A spindle joins a drone's gear to its propeller. Heights z in mm from the gear's underside, upward:

- 0 to 5.7: plastic gear, 3 mm bore with a 0.3 mm chamfer at the underside. It turns the spindle, and the spindle pulls it up against the lower bearing with the rotor's lift, 1.8 N.
- 6 to 8 and 38.3 to 40.3: ball bearings, 3 mm bore.
- 40.3 to 42.5: plastic collar, 2.9 mm bore, pressed on.
- From 42.5: propeller hub, 3.06 mm bore, closed at 51.4. An M1.6 screw crosses it at z 46 and must hold in the spindle.

Gear and spindle go into the bearings together from below. Peak torque is 33 mN m, at up to 5,400 rpm. It flies outdoors and must not rust. 240,000 a year.

At 240,000 a year, heading from wire wastes almost nothing, where turning the same shape would start from bar as thick as the head. Stainless 304 heads well and doesn't rust.

The head, 4.5 mm across and 1 mm thick, sits under the gear and carries the lift. Above it a 3.1 mm knurl, 5 mm long, grips the gear's 3 mm bore and takes the torque. It stops 1 mm short of the lower bearing. The rest is ground to 2.99 mm, which slides through the bearings and still presses into the collar.

The spindle ends at z 51, 0.4 mm short of the hub's closed bore, so the hub seats on the collar and not on the tip. The cross hole at z 46 is tapped M1.6. It leaves 0.7 mm of steel on each side, the weakest section.

The part in CadQuery (millimetres):

```python
"""Rotor shaft. The head bears the lift; the knurl above it drives. The cross hole is tapped M1.6."""

import cadquery as cq

GEAR_HUB_H = -5
SHAFT_D, SHAFT_TOP, SHAFT_HEAD_D, SHAFT_HEAD_H = 2.99, 46, 4.5, 1
SMALL_SCREW_D = 1.6
KNURL_D, KNURL_L = 3.1, 5
HUB_SCREW_H = 41
SHAFT_L = SHAFT_TOP - GEAR_HUB_H
SHAFT_HOLE_Z = HUB_SCREW_H - GEAR_HUB_H

shaft = (
    cq.Workplane("XZ")
    .polyline([
        (0, -SHAFT_HEAD_H), (SHAFT_HEAD_D / 2 - 0.2, -SHAFT_HEAD_H), (SHAFT_HEAD_D / 2, 0.2 - SHAFT_HEAD_H), (SHAFT_HEAD_D / 2, 0),
        (KNURL_D / 2 + 0.2, 0),
        (KNURL_D / 2, 0.2), (KNURL_D / 2, KNURL_L - 0.3), (SHAFT_D / 2, KNURL_L), (SHAFT_D / 2, SHAFT_L - 0.4), (SHAFT_D / 2 - 0.3, SHAFT_L),
        (0, SHAFT_L),
    ])
    .close()
    .revolve(360, (0, 0), (0, 1))
)
cross_hole = (
    cq.Workplane("XZ", origin=(0, 0, SHAFT_HOLE_Z))
    .circle(SMALL_SCREW_D / 2)
    .extrude(SHAFT_D, both=True)
)

result = shaft.cut(cross_hole)
```
